The dry heart of a pool robot: a tub for battery, board and two motors, closed by a lid and two motor caps. Datum: the motors' axis at mid-length.

- Lid: seals 73 mm above, on a 3 mm silicone cord laid on a 152 x 92 mm path. Its lip, 143.5 x 83.5 mm, reaches 10 mm in. Ten 2.9 mm tapping screws at (±25, ±54), (±74.5, ±44.5) and (±82, 0).
- Motor caps: seat at ±86 mm with a 43.7 mm spigot, 5 mm long, and an O-ring covering 45 to 49 mm. Four 2.9 x 13 mm screws each, at 35 mm radius on the diagonals. The 36 mm motors reach in to 43 mm from the middle.
- Battery: 72 x 37 x 56 mm, its underside at -17 mm; strap screws at ±30 mm across, 41.6 mm up.
- Board: underside 49 mm up, holes 96 x 58 mm apart.
- Filter posts end at -26.4 mm.
- Water to 3 m deep; 30,000 a year.

Air inside means buoyancy, so the tub hugs its contents: a U-shaped trough of 23 mm radius for motors and battery, and above it a wider tub of 144 x 84 mm for the board. The trough's underside stays 0.4 mm above the filter posts.

Glass-filled PP is stiff, creeps little and ignores pool water. At 3 m the 41 mm high side wall, 3 mm thick, sees about 0.03 × 41² / (2 × 3²) = 2.8 N/mm².

The rim carries a groove 4 mm wide and 2.3 mm deep, which squeezes the cord by 23%. All ten screw bosses stand outside it, so no screw hole can leak inward. Each is tied to the wall.

At each end a slide forms a round barrel with a flat face for the cap's O-ring, and four bosses round it. Ribs in the trough cradle the battery with 0.7 mm of play. Posts rise from the tub's floor for board and strap. The gate lies on a rim that touches no other piece.

The model, in CadQuery:

```python
"""Pod body. X runs along the motors' axis and Z up; the brief's datum lies at Z = 111."""

import math
import cadquery as cq

DRAFT = 0.6  # degrees, on ribs and in bores
POD_COVE = 1.5
SEAT_COVE = 0.5
SMALL_SCREW = 2.9
SMALL_PILOT = 2.3
SMALL_BOSS = 6.4
JET_Z = 111  # the axis of motors, propellers and nozzles
POD_X, POD_Y, POD_R, POD_WALL = 72, 42, 20, 3  # inside of the tub at its mouth
POD_FLOOR, POD_TOP, POD_FLANGE = 143, 184, 8
TROUGH_R, BARREL_R, BARREL_X = 23, 22, 86
GASKET_OUT = 4
GASKET_GROOVE = (4, 2.3)
LID_END_X = 82
LID_SCREWS = [(sx * x, sy * y) for x, y in ((25, 54), (74.5, 44.5)) for sx in (1, -1) for sy in (1, -1)] + [(LID_END_X, 0), (-LID_END_X, 0)]
CAP_SCREW_R = 35
CELL_D, CELL_L, PACK_BOARD, PACK_Z, PACK_PLAY = 18.6, 68, 4, 94, 0.7  # 18650 cells in their sleeve, with the protection board on their end
STRAP_Y = 30
STRAP_Z = 152.6
BOARD_Z = 160
BOARD_HOLES = [(x, y) for x in (48, -48) for y in (29, -29)]
PACK_L = CELL_L + PACK_BOARD
CAP_SCREWS = [(CAP_SCREW_R * math.cos(math.radians(a)), CAP_SCREW_R * math.sin(math.radians(a))) for a in (45, 135, 225, 315)]


def lean(height, draft=DRAFT):
    return abs(height) * math.tan(math.radians(draft))


def polar(r, angle):
    return r * math.cos(math.radians(angle)), r * math.sin(math.radians(angle))


def turn(angle, x=0, y=0):
    """A frame at (x, y), turned about Z."""
    return cq.Location((x, y, 0), (0, 0, 1), angle)


ENDS = (turn(0), turn(180))  # the robot is the same front and rear, and left and right


def on_jet(x):
    """A frame on the jet's axis at x: its Z points to the nose and its Y up."""
    return cq.Location(cq.Plane(origin=(x, 0, JET_Z), xDir=(0, 1, 0), normal=(1, 0, 0)))


def rectangle(xs, ys, z, r=0, inset=0):
    """A level rectangle from xs[0] to xs[1] and ys[0] to ys[1]; a single number is a half size about the middle."""
    (x0, x1), (y0, y1) = (sorted(v) if isinstance(v, tuple) else (-v, v) for v in (xs, ys))
    corners = [(x0 + inset, y0 + inset, z), (x1 - inset, y0 + inset, z), (x1 - inset, y1 - inset, z), (x0 + inset, y1 - inset, z)]
    face = cq.Face.makeFromWires(cq.Wire.makePolygon(corners, close=True))
    return face.fillet2D(r - inset, face.Vertices()) if r else face


def block(xs, ys, z0, z1, r=0, draft=DRAFT):
    """A rectangle at z0, drawn to z1 and narrowing by the draft."""
    return cq.Solid.makeLoft([rectangle(xs, ys, z0, r).outerWire(), rectangle(xs, ys, z1, r, lean(z1 - z0, draft)).outerWire()], True)


def peg(x, y, d, z0, z1, draft=DRAFT):
    """A round boss or core pin of diameter d at z0, drawn to z1 and narrowing by the draft."""
    start, direction = cq.Vector(x, y, z0), cq.Vector(0, 0, math.copysign(1, z1 - z0))
    return cq.Solid.makeCone(d / 2, d / 2 - lean(z1 - z0, draft), abs(z1 - z0), start, direction)


def level(edge, z):
    """Whether the edge lies at the height z."""
    return all(abs(edge.positionAt(t).z - z) < 0.01 for t in (0, 0.4, 1))


def middle(edge):
    return edge.positionAt(0.5)


def rounded(solid, r, z):
    """The solid, with its edges at the height z rounded."""
    return solid.fillet(r, [edge for edge in solid.Edges() if level(edge, z)])


def ear(x, width, z0, z1):
    """A flat tab with round ends, from x to the origin."""
    face = rectangle((x - width / 2, width / 2), width / 2, z0, width / 2 - 0.05)
    return cq.Solid.extrudeLinear(face, cq.Vector(0, 0, z1 - z0))


def both_ends(*shapes):
    return [shape.moved(end) for end in ENDS for shape in shapes]


def group(*shapes):
    return cq.Workplane("XY").newObject(list(shapes))


def pod_ring(out, z0, z1, draft=0):
    """The tub's outline, grown by out."""
    return block(POD_X + out, POD_Y + out, z0, z1, POD_R + out, draft)


def trough(r, half_length, top):
    """A U along X round the jet's axis, with draft on its sides and ends."""
    spread, side = lean(top - JET_Z + 1, 1), polar(r, -1)
    return (
        cq.Workplane("YZ", origin=(-half_length, 0, 0))
        .moveTo(side[0], JET_Z + side[1])
        .threePointArc((0, JET_Z - r), (-side[0], JET_Z + side[1]))
        .lineTo(-side[0] - spread, top)
        .lineTo(side[0] + spread, top)
        .close()
        .extrude(2 * half_length)
        .intersect(cq.Workplane(obj=block(half_length, 40, top, JET_Z - r - 1)))
        .val()
    )


def round_pod(points):
    """A frame at each point, whose X points away from the tub, and how far outside its mouth the point lies."""
    for x, y in points:
        u, v = (math.copysign(max(abs(a) - half + POD_R, 0), a) for a, half in ((x, POD_X), (y, POD_Y)))
        yield turn(math.degrees(math.atan2(v, u)), x, y), math.hypot(u, v) - POD_R


def lid_ears(z0, z1, points, width):
    return [ear(GASKET_OUT - out, width, z0, z1).moved(place) for place, out in round_pod(points)]


def barrel_bore():
    section = [(0, -21), (BARREL_R - 0.35, -21), (BARREL_R, -0.5), (BARREL_R + 0.4, 0), (0, 0)]
    bore = cq.Workplane("XZ").polyline(section).close().revolve(360, (0, 0, 0), (0, 1, 0))
    return bore.val().moved(on_jet(BARREL_X))


under, bottom, end_x, (groove_w, groove_h) = POD_TOP - 4.4, POD_FLOOR - POD_WALL, POD_X - 4, GASKET_GROOVE
barrel = [peg(0, 0, 2 * (BARREL_R + 3.4), end_x - BARREL_X + 1, 0, 1)]
for angle in (45, 135, 225, 315):
    barrel.append(block((BARREL_R + 1, CAP_SCREW_R), 1.1, end_x - BARREL_X + 2, 0).moved(turn(angle)))
barrel += [peg(x, y, SMALL_BOSS + 0.4, end_x - BARREL_X + 2, 0) for x, y in CAP_SCREWS]

room = (
    cq.Workplane(obj=pod_ring(0, POD_TOP, POD_FLOOR, 1))
    .union(group(trough(TROUGH_R, end_x + 0.6, POD_FLOOR + 1)))
    .edges()
    .filter(lambda e: middle(e).z < POD_FLOOR - 0.1 and abs(middle(e).x) > end_x - 1)
    .fillet(1)
    .edges()
    .filter(lambda e: level(e, POD_FLOOR) and (abs(middle(e).y) > TROUGH_R + 2 or abs(middle(e).x) > end_x + 2))
    .fillet(POD_COVE)
)

groove = (
    cq.Workplane(obj=pod_ring(GASKET_OUT + groove_w / 2, POD_TOP, POD_TOP - groove_h))
    .cut(group(pod_ring(GASKET_OUT - groove_w / 2, POD_TOP, POD_TOP - groove_h)))
    .edges()
    .filter(lambda e: level(e, POD_TOP - groove_h))
    .fillet(SEAT_COVE)
)


def near_room(edge):
    return room.val().distance(cq.Vertex.makeVertex(*middle(edge).toTuple())) < POD_WALL + 1


pod = (
    cq.Workplane(obj=rounded(pod_ring(POD_WALL, POD_TOP, bottom, 1), POD_COVE + POD_WALL, bottom))
    .union(group(pod_ring(POD_FLANGE, POD_TOP, under, 1), trough(TROUGH_R + POD_WALL, end_x + POD_WALL + 0.6, POD_FLOOR - 1)))
    .edges()
    .filter(lambda e: level(e, under) and near_room(e))
    .fillet(POD_COVE)
    .edges()
    .filter(lambda e: level(e, bottom) and e.Length() > 2 * POD_Y and abs(middle(e).y) < TROUGH_R + 2 * POD_WALL)
    .fillet(POD_COVE)
)
pod = pod.union(group(*lid_ears(POD_TOP, POD_TOP - 3, LID_SCREWS, SMALL_BOSS + 1)))
pod = pod.union(group(block(2.2, (0, SMALL_BOSS / 2 + 0.6), POD_TOP, POD_TOP - 3).moved(turn(0, *LID_SCREWS[0]))))  # a flat for the gate, which touches nothing
for place, out in round_pod(LID_SCREWS[:-2]):  # each boss is tied to the wall
    boss = peg(0, 0, SMALL_BOSS + 0.3, POD_TOP, POD_TOP - 13)
    tie = block((1 - out, 0), 1.1, POD_TOP - 1, POD_TOP - 12.5)
    pod = pod.union(group(boss.moved(place), tie.moved(place)))
end_boss = block(SMALL_SCREW, (POD_TOP - 9, POD_TOP - 1), POD_X + 1, LID_END_X + SMALL_SCREW, 1.5, 1)
pod = pod.union(group(*both_ends(end_boss.moved(cq.Location(cq.Plane.named("YZ"))))))  # those at the ends are drawn along the jet
pod = pod.union(group(*both_ends(*[piece.moved(on_jet(BARREL_X)) for piece in barrel])))
pod = pod.cut(group(room.val(), groove.val()))

cradle = [block((x - 1, x + 1), TROUGH_R + 2, JET_Z - TROUGH_R - 1, top) for x, top in ((22, 128), (PACK_L / 2 + PACK_PLAY + 1, PACK_Z + 12))]
cradle[0] = cradle[0].cut(block(40, CELL_D + PACK_PLAY, PACK_Z, 130, draft=-DRAFT))
pod = pod.union(group(*both_ends(*[rib.intersect(trough(TROUGH_R + 1, end_x, POD_FLOOR)) for rib in cradle])))
pod = pod.union(
    group(
        *[peg(x, y, SMALL_BOSS + 0.2, POD_FLOOR - 0.1, BOARD_Z) for x, y in BOARD_HOLES],
        *both_ends(peg(0, STRAP_Y, SMALL_BOSS + 0.2, POD_FLOOR - 0.1, STRAP_Z)),
    )
)
pod = pod.cut(
    group(
        *both_ends(barrel_bore()),
        *both_ends(*[peg(x, y, SMALL_PILOT + 0.1, 0, -12.5).moved(on_jet(BARREL_X)) for x, y in CAP_SCREWS]),
        *[peg(x, y, SMALL_PILOT + 0.1, POD_TOP, POD_TOP - (11.5 if y else 7.5)) for x, y in LID_SCREWS],
        *[peg(x, y, SMALL_PILOT + 0.15, BOARD_Z, POD_FLOOR + 1) for x, y in BOARD_HOLES],
        *both_ends(peg(0, STRAP_Y, SMALL_PILOT + 0.1, STRAP_Z, POD_FLOOR - 0.3)),
    )
)

result = pod
```
